This piece roofs the truck that guides one side of a flame cutter's gantry along its rail. With x measured outward from the rail's centre line and y from the truck's middle, two upright walls 242 mm deep meet it from below over a length of 1,600 mm, their outer faces at x = -100 and 150, and wheel supports stand under it at x = ±50, y = ±610. On top it carries a hollow pedestal, 210 x 690 mm with 8 mm walls, centred on x = 25, which brings down 3.5 kN, and a control post of tube 76 mm outside and 68 mm inside at x = 0, y = 600, into which six leads of 6 to 8 mm rise through a snap-in bush, made for a 50 mm hole in an 8 mm wall. After welding, a drive that fills x = 29.5 to 114.5 and y = -61 to 66 must pass down through it from inside the pedestal, and ten leads of 4 to 8 mm come down through the same opening, up to 120 mm to either side of the middle; 60 are needed a year, for a shop full of hot scale.

The deck closes two walls into a stiff channel, so a flat plate is enough: mild steel S235, 8 mm thick, 250 x 1,600 mm, laser-cut and ready to weld. With 3.5 kN in the middle of a 1,220 mm wheelbase the moment is 3,500 x 1,220 / 4 = 1.07 kN m. One 8 mm wall alone (8 x 242² / 6 = 78,000 mm³) would see 14 MPa.

The opening for the drive runs from x = -35 to 118 and 140 mm to either side of the middle, with 10 mm corner radii. On its tight side it clears the drive by 3.5 mm. The room on the other three sides lets the leads down. It lies wholly within the pedestal's inner walls, at x = -72 and 122, so scale cannot fall in.

The leads rise through a 50 mm hole, lined by the bush so that its cut edge cannot chafe them. It is smaller than the post's 68 mm bore, so the post's whole wall stands on plate and can be welded all round.

The model, in CadQuery:

```python
"""Master deck."""

import cadquery as cq

CABLE_HOLE = 50
TRUCK_L = 1600
TRUCK_T = 8
TRUCK_IN, TRUCK_OUT = -100, 150
HATCH = (-35, 118, 140)  # the drive is lowered through it
STAND_Y = 600


def panel(xs, ys):
    """A rectangle between its edges."""
    return (
        cq.Workplane("XY")
        .center((xs[0] + xs[1]) / 2, (ys[0] + ys[1]) / 2)
        .rect(xs[1] - xs[0], ys[1] - ys[0])
    )


def both(size, middle=0):
    return middle - size / 2, middle + size / 2


hatch = panel(HATCH[:2], both(2 * HATCH[2])).extrude(TRUCK_T).edges("|Z").fillet(10)
cable_hole = cq.Workplane("XY").center(0, STAND_Y).circle(CABLE_HOLE / 2).extrude(TRUCK_T)

deck = (
    panel((TRUCK_IN, TRUCK_OUT), both(TRUCK_L))
    .extrude(TRUCK_T)
    .cut(hatch)
    .cut(cable_hole)
)

result = deck
```
